This part carries the rudder's 30 mm stock up through the hull. Datum is the underside of the keel plate, z = 0; the tube starts there. Outside water stands at z = 176 mm. A 12 mm shelf, top face at 281, steadies it; keel and shelf are aluminium and will be bored to suit. The tiller's underside is at 300 and rests on the upper bush.

It holds two bushes, each 40 mm outside and 40 long, with a flange 56 across and 4 thick that stays outside the tube. It also holds one 30 × 40 × 7 lip seal, which must sit above the water. The rudder is pushed sideways with 1,200 N at z = −244. The bushes must line up once everything is welded. Six a year.

Tiller at 300 less a 4 mm flange makes the tube 296 mm long. With the bushes at its two ends they stand 256 mm apart between centres, and the lower one takes 1,200 × 520 / 256 = 2.4 kN. On 30 × 40 mm of bush that is only 2 MPa.

I start from thick 6061 tube, 60 mm outside, so the 56 mm flanges land fully on its ends. It welds to keel and shelf. The 36 mm bore clears the stock by 3 mm all round.

Each end has a 40 mm seat with a lead-in chamfer. The lower is 42 mm deep, for its bush. The upper is 48 mm deep, because the lip seal sits under the bush there, at z = 248, which is 72 mm above the water.

Welding bends the tube. So the seats are only roughed on the lathe, and are bored to size in line once the hull is welded.

The model, in CadQuery:

```python
"""Rudder tube."""

import cadquery as cq

KEEL_T = 6
KEEL_Z = 500
RUDDER_TUBE_D = 60
RUDDER_TUBE_BORE = 36
RUDDER_TUBE_Z = (KEEL_Z - KEEL_T, 790)
BUSH_D = 40
BUSH_L = 40
TUBE_L = RUDDER_TUBE_Z[1] - RUDDER_TUBE_Z[0]
RUDDER_TUBE_IN = [(BUSH_D + 1, 0), (BUSH_D, 1), (BUSH_D, BUSH_L + 2), (RUDDER_TUBE_BORE, BUSH_L + 2), (RUDDER_TUBE_BORE, TUBE_L - BUSH_L - 8), (BUSH_D, TUBE_L - BUSH_L - 8), (BUSH_D, TUBE_L - 1), (BUSH_D + 1, TUBE_L)]


def revolved(outside, inside):
    """A body of revolution about z."""
    points = [(d / 2, z) for d, z in [*outside, *inside[::-1]]]
    return cq.Workplane("XZ").polyline(points).close().revolve(360, (0, 0), (0, 1))


housing = revolved([(RUDDER_TUBE_D, 0), (RUDDER_TUBE_D, TUBE_L)], RUDDER_TUBE_IN)

result = housing
```
